A drone's landing leg hangs on a tube that unplugs for transport. This part joins that tube to a fixed one in the hub.

Datum: the fixed tube's outer end, on its axis; distances run outward.
- Fixed tube: inside 29.8 × 47.8, octagonal; 4 mm dowels cross its top and bottom walls at −7.
- Leg tube: octagon 32 × 50, corners cut 6 × 6 and rounded; its end stops at +5.
- Upright M6 stud at +50, with hand nuts 9 tall above and below.
- Cable socket: snaps into a 2 mm panel with its outer face at +5, through an upright round-ended opening 10.4 × 20.4.
- Room: a plate starts at +86; a motor lies 37 below the axis from +36; a cable grommet under the leg tube starts at +71.5.
- Landing load: 420 N upward at +265.
- 120 a year, outdoors.

One piece must plug into one tube and receive another, so I mill it from 6061 bar, from both ends.

The inner spigot is 40 mm long with a 1.5 mm wall and 0.2 mm a side for glue. The dowels pass through it as well. At that hole the moment is 420 N × 0.272 m = 114 N m. The spigot alone has a modulus of about 2,190 mm³ there, so it sees 52 MPa even if the fixed tube helps with nothing.

The outer socket is 66 mm deep. Its bore has 0.05 mm a side and bears on all eight faces of the leg tube, with shallow grooves to clear the rounded corners. The wall is about 2 mm, which puts the lower hand nut's end 36 mm from the axis, just clear of the motor. Local bending of this thin wall is the weak spot, and I would load-test it.

A 5 mm collar butts on the fixed tube, and a 2 mm web inside it is the socket's panel.

The model, in build123d:

```python
"""Boom sleeve. Dowels pin its spigot to the fixed tube.
x runs outward and z up; the datum, the fixed tube's outer end, is at x = 205."""

import math
from types import SimpleNamespace as Sizes
from build123d import *

CLEAR = {3: 3.4, 4: 4.5, 5: 5.5, 6: 6.6}  # ISO 273 medium
BOND = 0.2  # glue line
FIT = 0.05  # a side, where a tube slides in or on; the cutter's offset is set to the lot of tube
HUB = Sizes(gap=60, plate=3, arm_reach=274, boom_reach=205, tip_half=27, side=186, nose=170,
            arm_clamps=(125, 265), boom_clamps=(125, 198),
            spacers=((53, 160), (108, 160), (176, 96)))
CLAMP = Sizes(width=49, thick=7, screws=20.5, dowel=4, dowel_l=8)
TUBE = Sizes(w=32, h=50, facet=6, r=4.2, wall=1.1, root=112)
FOLD = Sizes(r=366, inner=25, outer=27, proud=2, tongue=22, tail=18, butt=23, play=0.1, spigot=40, spigot_wall=1.5, hollow=10, web=5,
             relief=9, relief_y=10.5, relief_z=18, angle=90)
WAY = Sizes(w=26, h=12, r=4.2, side=16, power=2.1, signal=4.3, bend=21)  # only r is used, for the spigot's inside corners
SLEEVE = Sizes(end=276, collar=5, web=2, stud=255, r=6.2)
MATE = Sizes(w=10, h=20, flange=1.5, rim=1.5, barb=0.4, back=10, front=10, nose=8, skirt=1.2)  # the leg's connector
FOLD_HALF_H = TUBE.h / 2 + FOLD.proud
SLEEVE_FLOOR = HUB.boom_reach + SLEEVE.collar
X, Y, Z = Vector(1, 0, 0), Vector(0, 1, 0), Vector(0, 0, 1)
CUT = Mode.SUBTRACT
STANDING = (Align.CENTER, Align.CENTER, Align.MIN)


def outline(*corners, r=0):
    """A polygon; a corner's third number, or else r, is its radius."""
    points = [c[:2] for c in corners]
    area = sum(a[0] * b[1] - b[0] * a[1] for a, b in zip(points, points[1:] + points[:1]))
    with BuildSketch() as sketch:
        Polygon(*(points if area > 0 else points[::-1]), align=None)
        for corner in corners:
            if radius := corner[2] if len(corner) > 2 else r:
                fillet(sketch.vertices().sort_by_distance((*corner[:2], 0))[0], radius)
    return sketch.sketch


def symmetric(*right, r=0):
    """An outline from its right half."""
    return outline(*right, *[(-c[0], *c[1:]) for c in right[::-1]], r=r)


def slots(width, *spans):
    """Round-ended slots, each from centre to centre."""
    with BuildSketch() as sketch:
        for a, b in spans:
            with Locations(((a[0] + b[0]) / 2, (a[1] + b[1]) / 2)):
                SlotCenterToCenter(math.dist(a, b), width, rotation=math.degrees(math.atan2(b[1] - a[1], b[0] - a[0])))
    return sketch.sketch


def octagon(grow=0, r=None):
    """The section of the fixed tube and the leg tube, grown or shrunk all round."""
    w, h, facet = TUBE.w / 2 + grow, TUBE.h / 2 + grow, TUBE.facet + grow * (2 - math.sqrt(2))
    return symmetric((w - facet, -h), (w, facet - h), (w, h - facet), (w - facet, h), r=TUBE.r + grow if r is None else r)


def along(axis, sketch, start, end, mode=Mode.ADD):
    """Extrudes a sketch from start to end on X (drawn in y, z), Y (x, z) or Z (x, y)."""
    low, high = sorted((start, end))
    plane = Plane.YZ.offset(low) if axis == X else Plane.XZ.offset(-high) if axis == Y else Plane.XY.offset(low)
    extrude(plane * sketch, amount=high - low, dir=plane.z_dir, mode=mode)


def drill(points, way, d, depth):
    with Locations(*[Plane(point, z_dir=way).location for point in points]):
        Cylinder(d / 2, depth, align=STANDING, mode=CUT)


def spigot(start, end, floor, gap=BOND, r=WAY.r):
    """A hollow plug for the fixed tube, open at end."""
    along(X, octagon(-TUBE.wall - gap), start, end)
    along(X, octagon(-TUBE.wall - gap - FOLD.spigot_wall, r), floor, end, CUT)


def dowel_holes(stations):
    drill([(x, 0, -TUBE.h / 2) for x in stations], Z, CLAMP.dowel + 2 * FIT, TUBE.h)


def mate_section(grow=0):
    """The section of the leg's connector and of its panel holes."""
    half = (MATE.h - MATE.w) / 2
    return slots(MATE.w + 2 * grow, ((0, -half), (0, half)))


def sleeve_bore():
    """It bears on all eight faces of the leg tube; a groove clears each of the tube's corners."""
    bore = octagon(FIT)
    corners = bore.edges().filter_by(GeomType.CIRCLE)
    with BuildSketch() as sketch:
        add(bore)
        with Locations(*[arc @ 0.5 + (arc.arc_center - arc @ 0.5).normalized() * SLEEVE.r for arc in corners]):
            Circle(SLEEVE.r)
    return sketch.sketch


with BuildPart() as part:
    along(X, octagon(FOLD.proud, 2), HUB.boom_reach, SLEEVE.end)
    along(X, octagon(FOLD.proud + 3, 2), HUB.boom_reach, SLEEVE_FLOOR)
    along(X, sleeve_bore(), SLEEVE_FLOOR, SLEEVE.end, CUT)
    spigot(HUB.boom_reach, HUB.boom_reach - FOLD.spigot, SLEEVE_FLOOR - SLEEVE.web)
    along(X, mate_section(BOND), HUB.boom_reach, SLEEVE_FLOOR, CUT)
    dowel_holes(HUB.boom_clamps[1:])
    drill([(SLEEVE.stud, 0, -FOLD_HALF_H)], Z, CLEAR[6], 2 * FOLD_HALF_H)

result = part.part
```
